The motor of a valve actuator stands on this part, which also holds the upper ends of the gear shafts below it. From the centre of the round housing (room 46 mm in radius), in mm: the motor's 12 mm pilot at (12.22, -8.09), its two M3 screws at (-6.16, -23.51) and (30.61, 7.34), fixed 3 mm pins at (21.38, -19.00) and (28.43, -5.76), and a sliding 5 mm rod at (22.39, 13.99). The pins reach 2 mm above the part's underside and must not touch the motor. Three posts with M4 studs carry it at 36 mm radius, at 72, 180 and 288 degrees, and a 10 x 4.3 mm plug has to pass near (-21, 0) without its cable chafing. Fine gears of module 0.5 depend on these places; 10,000 a year.

Gear centres decide how this is made. Steel sheet is stiff and can be blanked with its plain holes in one die, but punched holes wander too much for module 0.5. So the motor's pilot, both pin holes and the rod's hole are reamed in one bushed jig, which ties their places together.

The sheet is 3 mm thick. That gives the motor's M3 screws six turns of thread, and the pins end 1 mm below the motor. The pin holes are 3.07 mm and have lead-ins underneath, as does the 5.1 mm rod hole, because the plate is lowered over all three at once. The post holes are 4.5 mm for M4: the pins locate the plate, and the posts only clamp it.

The plug would pass a 12 mm opening. I punch 16 mm, so that a rubber grommet can line the edge. A plain disc of 44 mm radius leaves 2 mm to the housing. Galvanised sheet needs no plating after stamping.

The model, in FreeCAD:

```python
"""Upper plate."""

import math
import FreeCAD as App
import Part
from FreeCAD import Vector

LEAD_IN = 0.5
NUT_ANGLE = -8
STAGES = [(0.5, 12, 45, 0.35), (0.5, 12, 48, 0.35), (0.7, 14, 45, 0.3), (0.8, 16, 50, 0.3)]
STAGE_WAYS = (130, -118, -73, 32)  # from each wheel to its pinion
PLATE_R = 44
PLATE_T = 3
M4_HOLE = 4.5
HARNESS_HOLE = 16
HARNESS_XY = (-21, 0)
COLUMN_R = 36
COLUMN_ANGLES = (72, 180, 288)
PIN_TIP_HOLE = 3.07
MOTOR_PILOT_D = 12
MOTOR_SCREW_R = 24
ROD_HOLE = 5.1


def polar(radius, angle, centre=(0, 0)):
    return centre[0] + radius * math.cos(math.radians(angle)), centre[1] + radius * math.sin(math.radians(angle))


def gear_axes():
    """Place and angle of the motor, the three idlers and the nut, with each tooth in its gap."""
    axes = [((0, 0), NUT_ANGLE)]
    for (module, pinion, wheel, _), way in zip(STAGES[::-1], STAGE_WAYS[::-1]):
        centre, angle = axes[0]
        phase = (way - angle) * wheel / 360
        axes = [(polar(module * (pinion + wheel) / 2, way, centre), way + 180 - (0.5 - phase) % 1 * 360 / pinion)] + axes
    return axes


AXES = gear_axes()
MOTOR_XY, FIRST_XY, SECOND_XY, ROD_XY = (place for place, _ in AXES[:4])
COLUMNS = [polar(COLUMN_R, angle) for angle in COLUMN_ANGLES]
MOTOR_SCREW_WAYS = (STAGE_WAYS[0] + 90, STAGE_WAYS[0] - 90)
MOTOR_SCREWS = [polar(MOTOR_SCREW_R, way, MOTOR_XY) for way in MOTOR_SCREW_WAYS]
UPPER_PLATE_PUNCHED = [(HARNESS_XY, HARNESS_HOLE), *[(at, M4_HOLE) for at in COLUMNS]]
UPPER_PLATE_REAMED = [(MOTOR_XY, MOTOR_PILOT_D, LEAD_IN), (FIRST_XY, PIN_TIP_HOLE, -LEAD_IN), (SECOND_XY, PIN_TIP_HOLE, -LEAD_IN), (ROD_XY, ROD_HOLE, -LEAD_IN)]
plain = UPPER_PLATE_PUNCHED + [(at, 3) for at in MOTOR_SCREWS]
reamed = UPPER_PLATE_REAMED

plate = Part.makeCylinder(PLATE_R, PLATE_T)
for at, d in plain:
    plate = plate.cut(Part.makeCylinder(d / 2, PLATE_T, Vector(*at, 0)))
for at, d, lead_in in reamed:
    plate = plate.cut(Part.makeCylinder(d / 2, PLATE_T, Vector(*at, 0)))
    if lead_in > 0:
        cone = Part.makeCone(d / 2, d / 2 + lead_in, lead_in, Vector(*at, PLATE_T - lead_in))
    else:
        cone = Part.makeCone(d / 2 - lead_in, d / 2, -lead_in, Vector(*at, 0))
    plate = plate.cut(cone)

result = plate
Part.show(result)
```
